Two USB sockets sit loosely in a server's front panel, in the window of a small switch board. Something must stop them from sliding back when a plug is pushed in. Millimetres; x from the case's middle, y back from the panel's face, z from the underside.
- Sockets: centred on x 148.6 and 161.8, z 22. Bodies 12 wide and 22 high end at y 11.6; cable tails 9 x 16 continue behind.
- Switch board: rear face at y 11.6, x 134.3 to 209, z 5 to 39. Its window for the sockets' bodies: x 142.3 to 168.1, z 10.7 to 33.3. Two M3 screws at x 138.5 and 204.7, z 22, hold it to posts and may hold this part too.
- The board's solder joints and leads, within x 172.5 to 197 and z 9.5 to 25, stay clear.
- Load: 35 N backward on either socket.
- Black, like the front panel.
- Needed: 3,000 a year.

The push has to reach the two screws, 66.2 apart, without bending the circuit board. A steel channel across the back of the board does that, held by the board's own screws.

The worst case is 35 N at x 161.8, 23.3 from the nearer screw: 35 x 23.3 x 42.9 / 66.2 = 528 N mm. Beside the sockets' window only two strips of 9.5 remain. Flat and 1.0 thick they would see 167 MPa. With flanges 6 deep the modulus is about 18 mm³ and the stress about 30 MPa.

The first window, 23.2 x 17, passes both tails with 0.5 to spare. It leaves 2.5 of metal behind each body's upper and lower end, where the push arrives. The second window, 28.5 x 19, clears the solder joints and leads.

The bar is mild steel, turret punched with plain rectangles, folded, tumbled and powder coated black.

The part in FreeCAD (millimetres):

```python
"""USB bar. x runs from the case's middle and z from its underside; y = 0 is the bar's front face, 11.6 behind the panel's face."""

import FreeCAD as App
import Part
from FreeCAD import Vector

HEIGHT = 44
T, R = 1, 1  # sheet and inside bend radius
MID = HEIGHT / 2
CLEAR = 3.4
SWITCH_POSTS = [(138.5, MID), (204.7, MID)]
SWITCH_BOARD = (134.3, 209, 5, 39)
BAR_D, BAR_Z = 6, (4, 40)  # a steel channel behind the switch board takes the push of the USB plugs
BAR_WINDOWS = [(143.6, 166.8, 13.5, 30.5), (170.5, 199, 8.5, 27.5)]  # for the sockets' tails, and for the solder joints and wires


def block(x0, x1, y0, y1, z0, z1):
    """A box between limits."""
    return Part.makeBox(x1 - x0, y1 - y0, z1 - z0, Vector(x0, y0, z0))


def round_front(box, radius):
    """Fillet a box's two front edges along x."""
    front = box.BoundBox.YMin
    edges = [
        e for e in box.Edges
        if abs(e.CenterOfMass.y - front) < 1e-3 and abs(e.tangentAt(e.FirstParameter).x) > 0.99
    ]
    return box.makeFillet(radius, edges)


start, end = SWITCH_BOARD[:2]
low, high = BAR_Z

# the channel's flanges point to the rear
inside = round_front(block(start, end, T, BAR_D, low + T, high - T), R)
bar = round_front(block(start, end, 0, BAR_D, low, high), R + T).cut(inside)

for x0, x1, z0, z1 in BAR_WINDOWS:
    bar = bar.cut(block(x0, x1, 0, T, z0, z1))

for x, z in SWITCH_POSTS:
    bar = bar.cut(Part.makeCylinder(CLEAR / 2, T, Vector(x, 0, z), Vector(0, 1, 0)))

result = bar
Part.show(result)
```
